- Holds an inductive switch that sees the nose of a motor's crank go by, once a turn.
- Stands on the flat face of a steel motor plate. On every drive the crank's nose covers at least the heights from 7 to 23 mm above that face.
- The switch is a threaded barrel M8 x 1, 30 long, which senses up to 2 mm. It lies parallel to the plate, points at the crank's axis, and stops 1 mm from the nose. Its cord leaves at the back.
- The gap must be adjustable and then locked.
- No load but a tug on the cord. Vibration, some damp.
- 120 a year.

The sensing face is 8 mm wide and must see only crank. I put its axis 18 mm above the plate, so it looks at heights from 14 to 22 mm, inside the band that every crank covers. That height also leaves about 10 mm under the lock nut for a thin spanner.

The lug is a small laser-cut tongue of mild steel, 18 mm wide, welded on edge to the plate. Its round end has a radius of 9 mm, enough to seat the M8 nut, which measures 15 mm over its corners.

The switch screws straight into a fine thread in the lug. One turn moves it 1 mm, which sets the gap, and a thin nut locks it. At 4.76 mm thick the lug gives nearly five turns of thread; with so little load it needs no more.

CAD program (CadQuery, mm):

```python
"""Sensor lug. The switch's axis is x = y = 0, the motor plate's face lies at x = 18, and the lock nut seats on z = 0."""

import cadquery as cq

THIN = 4.76
SEAM = 0.05
SENSOR_D = 8
SENSOR_RISE = 18
SENSOR_LUG_R = 9
radius = SENSOR_LUG_R
reach = SENSOR_RISE - SEAM
thickness = THIN
hole = SENSOR_D

plate = (
    cq.Workplane("XY")
    .moveTo(0, -radius)
    .lineTo(reach, -radius)
    .lineTo(reach, radius)
    .lineTo(0, radius)
    .threePointArc((-radius, 0), (0, -radius))
    .close()
    .extrude(-thickness)
    .cut(cq.Workplane("XY").circle(hole / 2).extrude(-thickness))
)

result = plate
```
